On top of a pump's motor, this box joins the supply cable to six motor leads at 380 V. Positions are in mm from the centre of its underside: x along the shaft, y across it.
- Frame pad: 92 × 100, four M5 threads on 74 × 84. A 2 mm foam gasket between is to be squeezed to 1.3.
- Two lead grommets, each for an opening of 52 × 12 with R5 corners in a 3 mm floor, at y ±24.
- Terminal board: 60 × 38, held by two M5 screws at x ±10, underside at height 10. Its studs reach height 37.
- An M5 earth screw at x 38. Fault current must pass to the frame.
- Two M25 × 1.5 cable glands at x ±19, height 21, on the −y side, with sealing faces 32 across.
- Lid: four M4 screws on 102 × 112; its skirt is 114 × 124 inside.
- IP54. 3,000 a year.

The box needs many bosses and openings in a thin shell that also conducts earth current. Die-cast A380 does that in one shot, with little machining at 3,000 a year.

Walls and floor are 3 mm and the box is 44 mm high, clear of the studs. The gland wall is 2 mm thicker inside: behind the spot-faced seats 4.6 mm remains, three turns of thread. The gland holes are bored and threaded after casting. A flange of 112 × 122 carries the lid's gasket inside the skirt, with ears underneath for the M4 threads.

Under the floor, four stops 1.3 mm high surround the M5 screws. They meet the frame metal to metal, so they set the gasket's squeeze and let the screws stay tight. The screw seats and the earth boss are spot-faced to 12 mm and kept free of paint. Earth current passes from boss to box, and by the four screws into the frame.

The part in FreeCAD (millimetres):

```python
"""Terminal box."""

import math
import FreeCAD as App
import Part
from FreeCAD import Vector

FOAM_GAP = 1.3
PITCH = {4: 0.7, 5: 0.8, 6: 1.0, 8: 1.25, 10: 1.5}
CLEAR = {4: 4.5, 5: 5.5, 6: 6.6, 8: 9, 10: 11}
BOX_L, BOX_W, BOX_H, BOX_CORNER, BOX_WALL = 100, 110, 44, 11, 3
BOX_FLANGE, BOX_EAR_W, BOX_EAR_L = 6, 9, 6.5
LID_SCREWS = (102, 112)
BOX_STOP_D = 8.5
GLAND_D = 25
GLAND_APART = 38
GLAND_UP = 21
GLAND_Y = 54.5
GLAND_SEAT_D, GLAND_THREAD_L = 33, 6
BARE_D, BARE_DEEP = 12, 0.5                                       # spot faces that carry the earth and are masked from the paint
BOX_SCREWS, EARTH_AT, BOSS_H = (74, 84), (38, 0), 10
LEAD_SLOT, LEAD_SLOT_CORNER, LEAD_SLOT_DRAFT, LEAD_Y = (52, 12), 5, 6, 24
STUD_PITCH = 20
UP = Vector(0, 0, 1)
DOWN = Vector(0, 0, -1)


def corners(size):
    return [(i * size[0] / 2, j * size[1] / 2) for i in (-1, 1) for j in (-1, 1)]


def outline(rounds, z, inset=0):
    """A wire drawn taut around discs (x, y, radius), listed anticlockwise."""
    sides = []                                                    # the direction in which each side faces
    for (x1, y1, r1), (x2, y2, r2) in zip(rounds, rounds[1:] + rounds[:1]):
        apart = math.hypot(x2 - x1, y2 - y1)
        sides.append(math.atan2(y2 - y1, x2 - x1) - math.acos((r1 - r2) / apart))

    arcs = []
    for i, (x, y, r) in enumerate(rounds):
        start = sides[i - 1]
        sweep = (sides[i] - start) % (2 * math.pi)
        arcs.append([Vector(x + (r - inset) * math.cos(a), y + (r - inset) * math.sin(a), z)
                     for a in (start, start + sweep / 2, start + sweep)])

    edges = []
    for arc, following in zip(arcs, arcs[1:] + arcs[:1]):
        edges.append(Part.Arc(*arc).toShape())
        edges.append(Part.LineSegment(arc[2], following[0]).toShape())
    return Part.Wire(edges)


def rounded(length, width, radius, at=(0, 0)):
    """The corner discs of a rounded rectangle."""
    x, y = length / 2 - radius, width / 2 - radius
    return [(at[0] + i * x, at[1] + j * y, radius) for i, j in ((-1, -1), (1, -1), (1, 1), (-1, 1))]


def drafted(rounds, z, depth, taper):
    """A solid from z down, narrowing by the taper."""
    inset = depth * math.tan(math.radians(taper))
    return Part.makeLoft([outline(rounds, z), outline(rounds, z - depth, inset)], True, True)


def edges_at(shape, z):
    return [e for e in shape.Edges if abs(e.CenterOfMass.z - z) < 1e-4]


def bore(at, along, d, depth):
    """A flat-bottomed hole from a face."""
    return Part.makeCylinder(d / 2, depth, Vector(*at), along)


def tap_drill(d):
    return round(d - PITCH[d], 1)


BOX_BOSSES = ((-STUD_PITCH / 2, 0), (STUD_PITCH / 2, 0), EARTH_AT)   # for the board and the earth screw
GLANDS = [(s * GLAND_APART / 2, -GLAND_Y, GLAND_UP) for s in (-1, 1)]


def box_room():
    """The room with its bosses, a thicker wall for the glands' threads, and two slots for the leads."""
    x, y = BOX_L / 2 + 0.5 - BOX_WALL, BOX_W / 2 + 0.5 - BOX_WALL
    rounds = [(7 - x, 2 - y + 7, 7), (x - 7, 2 - y + 7, 7), (x - 8, y - 8, 8), (8 - x, y - 8, 8)]
    room = drafted(rounds, BOX_H, BOX_H - BOX_WALL, 1.5)
    room = room.cut([Part.makeCone(5.5, 5, BOSS_H - 1, Vector(*at, 1)) for at in BOX_BOSSES])
    room = room.makeFillet(1, edges_at(room, BOX_WALL))
    slots = [drafted(rounded(*LEAD_SLOT, LEAD_SLOT_CORNER, (0, s * LEAD_Y)), BOX_WALL, BOX_WALL, LEAD_SLOT_DRAFT)
             for s in (-1, 1)]
    return room.multiFuse(slots).removeSplitter()


def box_pins():
    """Cored leads of the tapped holes."""
    holes = [(at, BOSS_H, 5, BOSS_H - 2) for at in BOX_BOSSES] + [(at, BOX_H, 4, BOX_EAR_L - 2) for at in corners(LID_SCREWS)]
    return [Part.makeCone(tap_drill(d) / 2 - 0.1, tap_drill(d) / 2 - 0.4, depth, Vector(*at, z), DOWN) for at, z, d, depth in holes]


def stops(screws, d):
    """Bosses under z = 0, as high as a clamped foam gasket."""
    tip = d / 2 - FOAM_GAP * math.tan(math.radians(3))
    return [Part.makeCone(d / 2, tip, FOAM_GAP, Vector(*at, 0), DOWN) for at in corners(screws)]


def terminal_box_body():
    """As die cast."""
    box = drafted(rounded(BOX_L + 1, BOX_W + 1, BOX_CORNER), BOX_H, BOX_H, 1)
    box = box.makeFillet(2, edges_at(box, 0))

    flange = drafted(rounded(BOX_L + 2 * BOX_FLANGE, BOX_W + 2 * BOX_FLANGE, 5), BOX_H, BOX_WALL, 3)
    box = box.fuse(flange).removeSplitter()
    # where the flange's underside meets the walls
    inner = [e for e in edges_at(box, BOX_H - BOX_WALL)
             if abs(e.CenterOfMass.x) < BOX_L / 2 + 1 and abs(e.CenterOfMass.y) < BOX_W / 2 + 1]
    box = box.makeFillet(0.8, inner)

    ears = []
    for x, y in corners(LID_SCREWS):
        ends = [(x, y, BOX_EAR_W / 2), (x - math.copysign(4, x), y - math.copysign(4, y), BOX_EAR_W / 2)]
        ears.append(drafted(ends, BOX_H, BOX_EAR_L, 2))
    box = box.multiFuse(ears + stops(BOX_SCREWS, BOX_STOP_D)).removeSplitter()
    return box.cut([box_room(), *box_pins()]).removeSplitter()


bores = []
for at in BOX_BOSSES:
    bores.append(bore((*at, BOSS_H), DOWN, 5, BOSS_H))
for at in GLANDS:
    bores.append(bore(at, Vector(0, 1, 0), GLAND_D, GLAND_THREAD_L))
    bores.append(bore(at, Vector(0, -1, 0), GLAND_SEAT_D, 2))
for at in corners(BOX_SCREWS):
    bores.append(bore((*at, -FOAM_GAP), UP, CLEAR[5], FOAM_GAP + BOX_WALL))
    bores.append(bore((*at, BOX_WALL), DOWN, BARE_D, BARE_DEEP))
bores.append(bore((*EARTH_AT, BOSS_H), DOWN, BARE_D, BARE_DEEP))
for at in corners(LID_SCREWS):
    bores.append(bore((*at, BOX_H), DOWN, 4, BOX_EAR_L))

result = terminal_box_body().cut(bores).removeSplitter()
Part.show(result)
```
